- Job: hold a ball bearing's inner ring on the lower end of a vertical shaft, and carry oil up into that bearing.
- Datum: the bearing's underside; minus is down.
- Shaft: M8 × 1 thread from −1.5 to −12.5 mm. A shoulder above the bearing takes the clamping force.
- Inner ring: 12 mm bore, 17.1 mm outside. Nothing may touch the outer ring.
- Oil arrives as a level jet at −8 mm, pointed at the axis.
- Room: a well 23 mm across with its floor at −20 mm. The well comes off for service, and tools then reach the nut from below only.
- Speed: 37,800 rpm (3,958 rad/s), in oil at about 1 hPa.
- Quantity: 600 a year.

Oil must climb 8 mm from the jet to the bearing, so the nut itself is the pump. Its outside is a cone that widens upward from 12.7 to 16.5 mm over 11 mm, a slope of 9.8° to the axis. Where the jet lands the radius is 6.9 mm. The pull along the surface there is 3,958² × 0.0069 × sin 9.8° = 18,400 m/s², some 1,900 times gravity.

The cone ends 0.3 mm inside the inner ring's edge, so the oil passes onto the ring and the nut stays clear of the outer one.

Below the cone is a hexagon, 11 mm across flats and 5 mm high, for a socket from below. Its corners lie on the cone's small end and do not stand out into the oil. The nut is 16 mm long, covers the whole thread and stays 4 mm above the well's floor.

It is turned from stainless steel 304, and the hexagon is then milled.

The part in build123d (millimetres):

```python
"""Conical nut. z = 0 is the hexagon's lower face, 16 mm below the bearing's underside; plus is up."""

from collections import namedtuple
from math import cos, radians
from build123d import *

Thread = namedtuple("Thread", "d pitch seal cord", defaults=(0, 1.5))  # seal, cord: for threads with an O-ring, not used here
M8F = Thread(8, 1, 8)
CONE_NUT_H = 16
CONE_HEX = 11
CONE_HEX_H = 5
UP = (Align.CENTER, Align.CENTER, Align.MIN)


def hexagon(across_flats, z=0):
    with BuildSketch(Plane.XY.offset(z), mode=Mode.PRIVATE) as sketch:
        RegularPolygon(across_flats / 2, 6, major_radius=False)
    return sketch.sketch


with BuildPart() as nut:
    extrude(hexagon(CONE_HEX), CONE_HEX_H)
    with Locations((0, 0, CONE_HEX_H)):
        Cone(CONE_HEX / 2 / cos(radians(30)), 8.25, CONE_NUT_H - CONE_HEX_H, align=UP)
    Hole(M8F.d / 2)

result = nut.part
```
